- Job: carry one end of a pull handle into the case of a power module, through the narrow space between fan and mains inlet.
- Datum: x from the case's centre plane, y back from the front panel's outer face, z from the underside.
- Handle foot: side face at x 8.0, at the bottom of a seat 8.6 high that reaches forward to y -7.2; hole for a 2.5 thread-forming screw at y -4.2, z 19.2. It pulls 50 N forwards, with a margin of 1.5.
- Front panel: 0.8 thick, with a slot 1.4 x 9 at x 8.4, z 19.2.
- Case: floor's inner face z 0.8, M3 clearance hole at x 13.5, y 22. Roof's inner face z 38.8, M3 clearance hole at x 13.5, y 12.4.
- Fan: side at x 7.8, back to y 28.8.
- Inlet body: from x 12.2 rightwards, back to y 16, z 2.3 to 28.9.
- Status light's holder: round, centred on x 14.6, z 35.6; 5.2 across at the panel's back, tapering to 4.5 at its end, y 4.6.
- Dry air, up to about 55 °C. 200,000 a year.

Only 4.4 mm lies between fan and inlet, so the load has to travel in a thin upright sheet. I use a channel of 0.8 galvanised steel from a progressive die: a web beside the fan and a flange at floor and roof, each with a drawn M3 collar.

The web is 24 deep in the direction of pull. Taken as a beam over 38 mm, 50 N gives 475 N·mm on 77 mm³, about 6 MPa.

The ear is the same web continued through the panel's slot, so no bend lies between the handle's screw and the web. It is 8.4 high and leaves 1.45 of steel beyond the screw hole; tearing out there needs 50 / (2 x 1.45 x 0.8) = 22 MPa. Above and below the slot the web has shoulders that meet the panel's back.

The floor flange passes under the inlet, and its collar stands behind the inlet's body.

The front of the roof flange is cut back to y 5, from x 11 to its free edge, which leaves 0.4 behind the end of the light's holder. A plain flange from y 3 would have no clearance: the holder is 4.8 across there and reaches z 38.0, which is also the flange's underside.

The part in CadQuery (millimetres):

```python
"""Handle bracket. A channel between fan and inlet that takes the handle's pull to floor and roof."""

import cadquery as cq

WIDTH = 68
T, BEND_R = 0.8, 0.8  # all sheet metal
FLOOR, ROOF = 0, 39.6  # outer faces; nothing stands below the floor, which slides in the bay
SIDE = WIDTH / 2
INNER = SIDE - T
M3 = 3
COLLAR_H = 1
FAN_X = -12.2
HANDLE_Z = 19.2
EAR_L = 7
EAR_H = 8.4
EAR_SCREW_Y = -4.2
EAR_HOLE = 2.7
EAR_X = INNER + FAN_X  # outer faces, from the fan's axis
BRACKET_X, BRACKET_FLANGE, BRACKET_Y, BRACKET_L = FAN_X + EAR_X - T / 2, 9.5, 3, 24  # carries the right ear
FLOOR_SCREW, ROOF_SCREW = (13.5, 22), (13.5, 12.4)
NOTCH_X, NOTCH_Y = 11, 5  # the roof flange stays behind the status light's holder, which ends at y 4.6


def ear(plane):
    """One of the handle's ears, in y and z."""
    lug = plane.rect(2 * EAR_L, EAR_H).extrude(T).edges("|X").fillet(1)
    return lug.cut(plane.moveTo(EAR_SCREW_Y, 0).circle(EAR_HOLE / 2).extrude(T))


back, low, high, tip = BRACKET_X - T / 2, FLOOR + T, ROOF - T, BRACKET_X + BRACKET_FLANGE

# the channel, bent at floor and roof
bracket = (
    cq.Workplane("XY")
    .box(tip - back, BRACKET_L, high - low, centered=False)
    .edges("|Y and <X")
    .fillet(BEND_R + T)
    .translate((back, BRACKET_Y, low))
)
inside = (
    cq.Workplane("XY")
    .box(tip - back, BRACKET_L, high - low - 2 * T, centered=False)
    .edges("|Y and <X")
    .fillet(BEND_R)
    .translate((back + T, BRACKET_Y, low + T))
)
bracket = bracket.cut(inside)

# the roof flange's front, cut back for the light's holder
notch = cq.Workplane("XY").box(tip - NOTCH_X, NOTCH_Y, T, centered=False).translate((NOTCH_X, 0, high - T))
bracket = bracket.cut(notch)

# the ear and its root, in the plane of the web
web = cq.Workplane("YZ", origin=(back, 0, HANDLE_Z))
root = web.center(T + BRACKET_Y / 2, 0).rect(BRACKET_Y, 3 * EAR_H).extrude(T)
bracket = bracket.union(root).union(ear(web))

# drawn collars, inward from the flanges
for (x, y), z, depth in (
    (FLOOR_SCREW, low, T + COLLAR_H),
    (ROOF_SCREW, high, -T - COLLAR_H),
):
    screw = cq.Workplane("XY", origin=(x, y, z))
    bracket = bracket.union(screw.circle((M3 + T) / 2).extrude(depth))
    bracket = bracket.cut(screw.circle(M3 / 2).extrude(depth))

result = bracket
```
